This part shuts the bottom of a guard round live 400 V busbars against a 12 mm finger, and is slid in from the left when the bars already stand. The guard is a U, 257 mm wide inside with 4 mm corner radii, closed by covers 113 mm behind its front wall; slots 5.2 mm high hold the part, two in the front wall, 35 mm long at ±60 mm from the middle, and one in each side from 85.5 mm back to the rear edge. Three finished cable lugs, with palms 30 mm wide and sleeved barrels 24.5 mm thick, must pass upward at 90 and 30 mm left and 30 mm right, with the barrels' centres 31.5 mm back, and a neutral bar, 31.2 x 11.2 mm over its sleeve, runs on down at 90 mm right, 48 mm back; 500 are needed a year.

The plate lies close round live parts, so it is glass-polyester laminate, GPO-3, 5 mm thick to suit the slots. At 500 a year I rout it from sheet.

The neutral bar is unbroken, so a closed hole couldn't be threaded over it. Instead a slot opens to the right edge, and the plate slides on from the left. The slot is 11.6 mm wide, which clears the sleeved bar's 11.2 mm but stops a 12 mm finger.

Three windows of 32 x 25 mm let a lug through with its cable and sleeve already on. The barrel then fills the window to within 4 mm at each side.

Two front tabs, 30 mm wide, and two side ears, all 5.5 mm long, sit in the guard's slots, and the rear covers keep them there. The front corners are rounded to 4 mm for the guard's bends. Inside corners have 2.5 mm radii, which a 5 mm cutter can make.

The part in CadQuery (millimetres):

```python
"""Supply floor, seen from above: x runs right from the middle, and y back from a line 3 mm behind the inner face of the guard's front wall."""

import cadquery as cq

CARRIER_T = 3
CARRIER_X = 128
BAR_W = 30
BAR_T = 10
BAR_PITCH = 60
BAR_XS = [(k - 1.5) * BAR_PITCH for k in range(4)]  # L1, L2, L3 and N
INSULATOR_H = 40
LUG_OD = 23
GUARD_R = 4
GUARD_PLAY = 0.5
LAMINATE_T, LAMINATE_R, LAMINATE_PLAY = 5, 2.5, 0.2  # routed glass-polyester sheet
END_TAB = 30
END_TAB_L = 5.5
END_EAR_Y = 85
LUG_WAY, NEUTRAL_SLOT = (32, 25), 11.6  # what is left open beside cable or bar stops a finger
PILLAR_L = 110


def about(middle, size):
    return middle - size / 2, middle + size / 2


def lug_ways(spots):
    """Windows as wide as a lug's palm and as high as its sleeved barrel, so that a finished lead goes straight through."""
    return cq.Workplane("XY").pushPoints(spots).rect(*LUG_WAY).extrude(LAMINATE_T).edges("|Z").fillet(LAMINATE_R)


def guard_end(lugs):
    """Lid or floor of a bar guard, with ways for the cabinet's own lugs and the neutral bar. The guard's rear covers keep it in."""
    half, front, rear = CARRIER_X + GUARD_PLAY - LAMINATE_PLAY, LAMINATE_PLAY - CARRIER_T, PILLAR_L - LAMINATE_PLAY
    (left, right), tip, ear = about(BAR_PITCH, END_TAB), front - END_TAB_L, half + END_TAB_L
    side = [(left, front), (left, tip), (right, tip), (right, front), (half, front), (half, END_EAR_Y), (ear, END_EAR_Y), (ear, rear)]
    plate = (
        cq.Workplane("XY")
        .polyline(side + [(-x, y) for x, y in reversed(side)])
        .close()
        .extrude(LAMINATE_T)
        .edges("|Z")
        .filter(lambda e: abs(e.Center().x) > CARRIER_X and e.Center().y < 0)
        .fillet(GUARD_R)
    )
    neutral_slot = (
        cq.Workplane("XY", origin=(BAR_XS[3] - BAR_W / 2 - LAMINATE_R, INSULATOR_H + BAR_T / 2, 0))
        .box(CARRIER_X, NEUTRAL_SLOT, LAMINATE_T, centered=(False, True, False))
    )
    plate = (
        plate.cut(neutral_slot)
        .edges("|Z")
        .filter(lambda e: abs(e.Center().x) < BAR_XS[3] or e.Center().y > GUARD_R)
        .fillet(LAMINATE_R)
    )
    return plate.cut(lug_ways([(x, INSULATOR_H - LUG_OD / 2) for x in BAR_XS[:lugs]]))


result = guard_end(lugs=3)
```
